We need the top cross-member of a server cabinet's end frame, one design for front and rear; 2,000 a year. Take the middle of the frame's outer face at its top edge as datum, y inward.

- It joins two posts. Their front faces are 552 mm apart; from y = 15 to 70 their inner walls are 518 mm apart. Each post has a 24 mm face, a 15 mm step back, then a wall running to y = 70.
- It must hold the posts square against sideways sway.
- Equipment starts 41.5 mm below the top. The roof sheet starts at y = 23.
- At the rear, a 6 mm locking rod rises at x = 35, y = 5.3. Its tip is 6 mm below the top when locked and 30 mm below when open. A 100 N outward pull on the door must not free it.
- A door buffer lands near the middle, 10 mm below the top.

Indoor use.

Sway is resisted at the corners, so the head carries the posts' stepped profile across the top and is welded to them. It is 2 mm DC01 steel, laser-cut, folded and powder-coated with the frame.

The face is 24 mm high, which gives the buffer a landing. Behind it the section steps back 15 mm and drops to 36 mm, leaving 5.5 mm above the equipment. A 22 mm top return ends 1 mm before the roof.

The ends are notched: the front 13 mm of depth runs the full 552 mm between the post faces, and the rest is 518 mm long to fit between the walls.

For the rod there is a 12 mm wide slot, cut from 28 to 18 mm below the top and 8.8 mm deep. The locked rod passes through it and stands 12 mm up behind the remaining face, with 0.3 mm of play. Withdrawn, its tip is below the step. The slot is in every head, so one part serves both ends. Two 4.5 mm holes sit at x = ±165.

The model, in FreeCAD:

```python
"""Head."""

import FreeCAD as App
import Part
from FreeCAD import Vector

THICK = 2
CLEAR = {4: 4.5, 5: 5.5, 6: 6.6, 10: 11}
WIDTH = 600
OPENING = 518
SIDE = WIDTH / 2
INNER = OPENING / 2
POST_D, POST_FACE, POST_RETURN, REBATE = 70, 24, 22, 15
STEP = SIDE - POST_FACE
KEEPER_W = 10
KEEPER_D = 8.8
KEEPER_BACK = 1
ROD_KEEPER = 12
HEAD_H = 36
HEAD_HOLE = 165
REAR_LOCK = 35

# Corners (y, z) of both faces of the bent sheet
near = [
    (POST_RETURN, 0),
    (0, 0),
    (0, -POST_FACE),
    (REBATE, -POST_FACE),
    (REBATE, -HEAD_H),
    (POST_D, -HEAD_H),
]
far = [
    (POST_RETURN, -THICK),
    (THICK, -THICK),
    (THICK, -POST_FACE + THICK),
    (REBATE + THICK, -POST_FACE + THICK),
    (REBATE + THICK, -HEAD_H + THICK),
    (POST_D, -HEAD_H + THICK),
]

points = [Vector(-STEP, y, z) for y, z in near + far[::-1]]
profile = Part.Face(Part.makePolygon(points + points[:1]))
head = profile.extrude(Vector(2 * STEP, 0, 0))

# Bends: inside radius THICK, outside radius 2 * THICK
inside = [far[1], far[2], near[3], far[4]]
outside = [near[1], near[2], far[3], near[4]]
for corners, radius in ((inside, THICK), (outside, 2 * THICK)):
    middles = [Vector(0, y, z) for y, z in corners]
    edges = [e for e in head.Edges if any(e.CenterOfMass.distanceToPoint(m) < 0.001 for m in middles)]
    head = head.makeFillet(radius, edges)

# Ends cut back around the posts
head = head.cut([
    Part.makeBox(
        POST_FACE, POST_D, 2 * POST_D,
        Vector(s * (INNER + POST_FACE / 2) - POST_FACE / 2, REBATE - THICK, -POST_D),
    )
    for s in (-1, 1)
])

# Keeper of the lock rod
head = head.cut(
    Part.makeBox(
        ROD_KEEPER, 2 * KEEPER_D, KEEPER_W,
        Vector(REAR_LOCK - ROD_KEEPER / 2, -KEEPER_D, KEEPER_BACK - POST_FACE - KEEPER_W / 2),
    )
)

# Screw holes in the front
head = head.cut([
    Part.makeCylinder(
        CLEAR[4] / 2, 2 * THICK,
        Vector(s * HEAD_HOLE, -THICK, -POST_FACE / 2), Vector(0, 1, 0),
    )
    for s in (-1, 1)
])

result = head
Part.show(result)
```
